A cable-carrying energy chain follows the lift carriage of a loading robot, and this bracket ties the chain's moving end to the carriage. The chain runs vertically, is 90 mm wide and has links of 75 mm pitch. Take the middle of its end link as datum: two M6 threads sit there, 25 mm to either side. The carriage plate's vertical edge lies 50 mm to one side of the datum and runs from 300 mm below to 48 mm above it. Seven cables and hoses must leave the chain through the bracket in a push-in grommet for a 36 mm hole; each link has a crossbar 40 mm high at its middle, which they have to miss. Chain and lines weigh about 5 kg and move at 92 mm/s. We need 60 a year.

The load is only some 50 N, so the bracket is a flat plate of 4 mm S235, laser-cut with its holes and welded edge-on to the carriage plate. Without bends it needs no tooling.

It is 95 mm wide: the chain's 90 mm plus the 5 mm that reaches the carriage edge. Two 6.6 mm holes take the chain's M6 screws.

The grommet hole lies 112.5 mm below the screws, one and a half pitches. That is midway between two crossbars, where 35 mm stays open; at a whole number of pitches a bar would block it. The plate runs on 36 mm below the hole's centre, which leaves 18 mm of steel under it. Its full height of 170.5 mm lies along the carriage edge, so there is ample length for the weld.

CAD program (CadQuery, mm):

```python
"""Moving chain bracket."""

import cadquery as cq

CLEAR = {5: 5.5, 6: 6.6, 8: 9, 10: 11, 12: 13.5, 16: 17.5}
BUSH_HOLE = 36  # for a conduit bush
LINK_PITCH = 75
LINK_W = 90
LINK_SCREWS = 50
BRACKET_W, BRACKET_T, BRACKET_H, BRACKET_DROP = 95, 4, 44, 1.5 * LINK_PITCH

result = (
    cq.Workplane("XY")
    .moveTo(LINK_W / 2 - BRACKET_W, -BRACKET_DROP - BUSH_HOLE)
    .lineTo(LINK_W / 2, -BRACKET_DROP - BUSH_HOLE)
    .lineTo(LINK_W / 2, BRACKET_H / 2)
    .lineTo(LINK_W / 2 - BRACKET_W, BRACKET_H / 2)
    .close()
    .pushPoints([(LINK_SCREWS / 2, 0), (-LINK_SCREWS / 2, 0)])
    .circle(CLEAR[6] / 2)
    .pushPoints([(0, -BRACKET_DROP)])
    .circle(BUSH_HOLE / 2)
    .extrude(BRACKET_T)
)
```
